- Lid of a round terminal box on a drum motor in a food plant.
- Box rim: 94 outside diameter, 3 wide at its narrowest, with a post of 9 diameter under each screw.
- Gasket: rubber ring, 94 outside and 86 inside, with an ear of 11 diameter and a 4.5 hole round each screw, 1 mm thick, to be squeezed evenly to 0.8.
- Four M4 hexagon screws, 12 long, on a radius of 41, a quarter turn apart. The box is tapped 9 deep.
- Lid and screw heads together have 13 mm of room outwards.
- Opened by electricians for wiring.
- Water jets and detergent; no coating, no sharp edges, no pockets that hold water.
- 2,000 a year.

A flat disc does the job: it has no pockets, and the gasket needs only a plane. I laser cut it from 304 plate with its four holes in the same pass, so no tool has to be paid for.

The diameter is 94, flush with the box. The screws are 58 mm apart, and between them only the plate's stiffness presses the gasket. I take 4 mm, a stock thickness. With the gasket at 0.8, a 12 mm screw then reaches 7.2 into the box, inside its 9 mm of thread. Plate and 2.8 mm heads use about half the room.

The holes are 4.5, which gives the M4 screws some play over the box's thread, and leave 3.75 mm to the edge.

The edge of the outward face gets a chamfer of 0.8 on the lathe, which removes the sharp laser edge there, and the face is polished. The laser would leave the inward edge of the rim and the edges of the holes sharp too, and an electrician who lifts the lid off grips that rim. So these edges are broken by 0.2 mm, the rim on the lathe and the holes with a countersink. This still leaves the gasket pressed over 2.8 of the 3 mm where the box rim is narrowest, and over 2.05 of 2.25 mm on the post between each screw hole and the inside of the box. The bevel at the rim lies open outwards, so it forms no pocket. The holes are 4.9 wide at their mouths, which the screw heads, 7 across flats, still cover.

The model, in build123d:

```python
"""Box cover."""

import math
from build123d import *

ON_FACE = (Align.CENTER, Align.CENTER, Align.MIN)
CLEARANCE = {3: 3.4, 4: 4.5, 5: 5.5}
BOX_D = 94
COVER_T = 4
COVER_EDGE = 0.8
EDGE_BREAK = 0.2  # of the inward rim, which hands grip, and of the holes
COVER_SCREW_R = 41
COVER_SCREWS = [(COVER_SCREW_R * math.cos(a), COVER_SCREW_R * math.sin(a)) for a in map(math.radians, range(45, 360, 90))]

with BuildPart() as cover:
    Cylinder(BOX_D / 2, COVER_T, align=ON_FACE)
    chamfer(cover.edges().group_by(Axis.Z)[-1], COVER_EDGE)
    chamfer(cover.edges().group_by(Axis.Z)[0], EDGE_BREAK)
    with Locations(COVER_SCREWS):
        Hole(CLEARANCE[4] / 2)
    chamfer(cover.edges().filter_by(GeomType.CIRCLE).group_by(SortBy.RADIUS)[0], EDGE_BREAK)  # both ends of the holes

result = cover.part
```
